Trays in an incubator slide on a pair of runners, one at each side wall. One design should serve both sides; 3,200 are needed a year.

- **Uprights:** two 1.5 mm sheets, 325 mm apart. Each has a level seat from 11.2 to 30.2 mm off the wall, then a slit 5 mm deep up to 33.8 mm. Further out the sheet lies 2 mm below the seat.
- **Tray:** 580 mm square, its side 15 mm off the wall. In its usual place, its middle is 2 mm in front of the uprights' midpoint. A lug 2.5 mm deep hangs under it, 37 to 53 mm off the wall, its front face 5 mm in front of the midpoint.
- **Travel:** at least 230 mm, then a stop, with the tray's middle still over the runner.
- **Load:** 89 N, half of a full tray.
- **Room:** 300 mm to the front and rear of the midpoint, and 24.5 mm above the seats, where the uprights' sheet closes over the runner.
- **Cleaning:** comes out without tools, for autoclaving at 121 °C.

A loose folded angle can be lifted out by hand, so nothing is screwed. It is laser-cut from 1.5 mm stainless 304, folded, then electropolished, which also takes off the burrs.

The tray slides on a ledge and is guided by an 18 mm upstand, with 2 mm of play. Along the inner edge a keel drops into the uprights' slits and stops sideways movement. Its two notches, 3.5 mm wide, straddle the 1.5 mm sheets and stop it lengthwise.

An ear at the front reaches 57.5 mm off the wall, past the lug, and stops the tray at 263 mm. The runner is 560 mm long, so the tray's middle is then still 15 mm behind its front end. The other end has the same ear, so the part also fits the opposite wall, turned round.

Drawn out, the load acts 102.5 mm in front of the upright. The notched section is a Z, which bends sideways too under a vertical load. This lowers its modulus at the upstand's top edge from 142 to about 96 mm³. That gives 89 x 102.5 / 96 mm³ = 95 MPa, against a yield of about 210 MPa.

The same load tips the loose runner over the front upright: 89 x 102.5 / 325 = 28 N lifts its rear end, and the whole runner weighs only about 3 N. The rear end rises 24.5 - 18 = 6.5 mm, until the upstand meets the sheet above it, and the tray leans forward by 1.1°. The rear slit holds the keel sideways only up to 2.5 mm of lift, so beyond that only the front slit does. Whether the rear end always drops back into its slit must be tried with a full tray before the runners are ordered.

CAD program (FreeCAD, mm):

```python
"""Runner. Its keel drops into the slits of two uprights; the ear at its front end stops the tray's lug.

x = 0 is the upstand's outer face, 11.5 mm off the wall, which lies toward +x.
y = 0 is the uprights' midpoint, z = 0 the level of their seats.
"""

import math

import FreeCAD as App
import Part
from FreeCAD import Vector

T = 1  # the usual folded sheet; inside radii are one thickness
RACK_T = 1.5
RACK_SPAN = 325
RUNNER_W = 22
RUNNER_H = 18
RUNNER_L = 560
KEEL = 8.5
EAR = (46, 12)


def folded(*corners, t=T):
    """Section of folded sheet. The metal lies left of the line through the corners."""
    points = [Vector(x, 0, z) for x, z in corners]
    ways = [(b - a).normalize() for a, b in zip(points, points[1:])]
    lefts = [Vector(-w.z, 0, w.x) * t for w in ways]
    others = [p + a + b for p, a, b in zip(points, [Vector()] + lefts, lefts + [Vector()])]
    radii = [2 * t if a.x * b.z - a.z * b.x > 0 else t for a, b in zip(ways, ways[1:])]
    outline = points + others[::-1]
    rounds = [0] + radii + [0, 0] + [3 * t - r for r in radii[::-1]] + [0]

    edges = []
    last = outline[0]
    for before, p, after, r in zip(outline, outline[1:], outline[2:] + outline[:1], rounds[1:]):
        # all folds are square
        back = (before - p).normalize() * r
        ahead = (after - p).normalize() * r
        edges.append(Part.LineSegment(last, p + back).toShape())
        if r:
            middle = p + (back + ahead) * (1 - math.sqrt(0.5))
            edges.append(Part.Arc(p + back, middle, p + ahead).toShape())
        last = p + ahead
    edges.append(Part.LineSegment(last, outline[0]).toShape())
    return Part.Face(Part.Wire(edges))


def extrude_both(section, amount):
    """The section extruded along Y by the amount each way."""
    return section.translated(Vector(0, -amount, 0)).extrude(Vector(0, 2 * amount, 0))


ledge = [(0, 0), (0, RUNNER_H)]
runner = extrude_both(folded((2 * RACK_T - RUNNER_W, 0), *ledge, t=RACK_T), RUNNER_L / 2)
keel = extrude_both(
    folded((RACK_T - RUNNER_W, -KEEL), (RACK_T - RUNNER_W, 0), *ledge, t=RACK_T),
    RUNNER_L / 2 - EAR[1] - 4,
)
ears = [
    Part.makeBox(EAR[0] - RUNNER_W / 2, EAR[1], RACK_T, Vector(-EAR[0], y, 0))
    for y in (-RUNNER_L / 2, RUNNER_L / 2 - EAR[1])
]
runner = runner.fuse(keel).removeSplitter()
runner = runner.multiFuse(ears).removeSplitter()

for y in (-RACK_SPAN / 2, RACK_SPAN / 2):
    corner = Vector(-RUNNER_W - 2 * RACK_T, y - (RACK_T + 2) / 2, -KEEL)
    runner = runner.cut(Part.makeBox(4 * RACK_T, RACK_T + 2, 4, corner))

top_ends = [
    e for e in runner.Edges
    if abs(e.CenterOfMass.z - RUNNER_H) < 0.01 and e.BoundBox.YLength < 0.01
]
runner = runner.makeChamfer(6, top_ends)
ear_corners = [
    e for e in runner.Edges
    if abs(e.CenterOfMass.x + EAR[0]) < 0.01 and e.BoundBox.YLength < 0.01
]
runner = runner.makeChamfer(2, ear_corners)

result = runner
Part.show(result)
```
